Two infrared time-of-flight sensors look ahead from the nose of an indoor robot. This part covers them, hides them from view and carries them.

- Nose face: flat, 98 mm wide and 12.6 mm high. Take its centre as datum.
- Sensors: 18 × 7 mm each, with adhesive gaskets on their fronts. They stick to the back of this part, 37 mm left and right of the datum and 1 mm above it.
- The face has a notch 19 mm wide for each sensor, open at the top and ending 3.3 mm below the datum.
- Each sensor sees 60° by 60°, and its light must pass out and back.
- Above the nose the robot's shell bulges up to 9 mm beyond the face and takes the bumps against walls. An obstacle whose top is less than about 10 mm above the datum passes under the bulge and can knock this part. The part carries only the sensors, about 1 g each.
- Dry indoor use, wiped by hand.
- 1,000 a year.

The part has to pass infrared and look dark, and it carries almost nothing. A flat strip of infrared-clear acrylic does this. I cut it by laser, which needs no tool at 1,000 a year and leaves clean edges.

The strip is 98 × 11.5 mm. It takes the full flat width of the nose and stays about 0.5 mm inside its upper and lower edges. Between the notches about 55 mm of face is left for the bond, with a strip of roughly 2.5 mm below them.

I keep it 2 mm thick. Part of each sensor's light runs sideways inside a window from emitter to receiver, and a thin sheet limits that. The sensors stick straight to the flat back, so there are no pockets or bosses. Corners of 1 mm radius take off the sharp points. A low obstacle can still knock the strip. The face backs it except over the notches, where a hard knock may crack it; it must then be replaced.

CAD program (build123d, mm):

```python
"""Nose window. Dark to the eye and clear to infrared; it is bonded on the robot's nose, and carries the range sensors.
The origin is the datum, in the middle of the strip's back; y is up and z points ahead."""

import math
from build123d import *

WINDOW = (98, 11.5, 2)  # width, height, thickness


def rounded(corners, radius=0):
    """A sketch through corners (x, y) or (x, y, radius)."""
    radii = [c[2] if len(c) > 2 else radius for c in corners]
    points = [Vector(*c[:2]) for c in corners]
    arcs = []
    for before, p, after, r in zip(points[-1:] + points, points, points[1:] + points[:1], radii):
        a, b = (before - p).normalized(), (after - p).normalized()
        half = math.acos(a.dot(b)) / 2
        arcs.append((p + a * r / math.tan(half), p + (a + b).normalized() * (r / math.sin(half) - r), p + b * r / math.tan(half)))
    edges = []
    for arc, following, r in zip(arcs, arcs[1:] + arcs[:1], radii):
        if r:
            edges.append(Edge.make_three_point_arc(*arc))
        if (following[0] - arc[2]).length > 1e-6:
            edges.append(Edge.make_line(arc[2], following[0]))
    face = Face(Wire(edges))
    return face if face.normal_at().Z > 0 else -face


def oblong(w, h, r, x=0, y=0):
    return rounded([(x + w / 2, y - h / 2), (x + w / 2, y + h / 2), (x - w / 2, y + h / 2), (x - w / 2, y - h / 2)], r)


def level(sketch, z):
    return sketch.moved(Location((0, 0, z)))


def raised(sketch, z0, z1, draft=0, mode=Mode.ADD, on=Plane.XY):
    """Extrudes a sketch from z0 to z1; it narrows by the draft on its way."""
    for face in sketch.faces():
        face = face if (face.normal_at().Z > 0) == (z1 > z0) else -face
        extrude(on.location * level(face, z0), abs(z1 - z0), taper=draft, mode=mode)


with BuildPart() as window:
    raised(oblong(*WINDOW[:2], 1), 0, WINDOW[2])

result = window.part
```
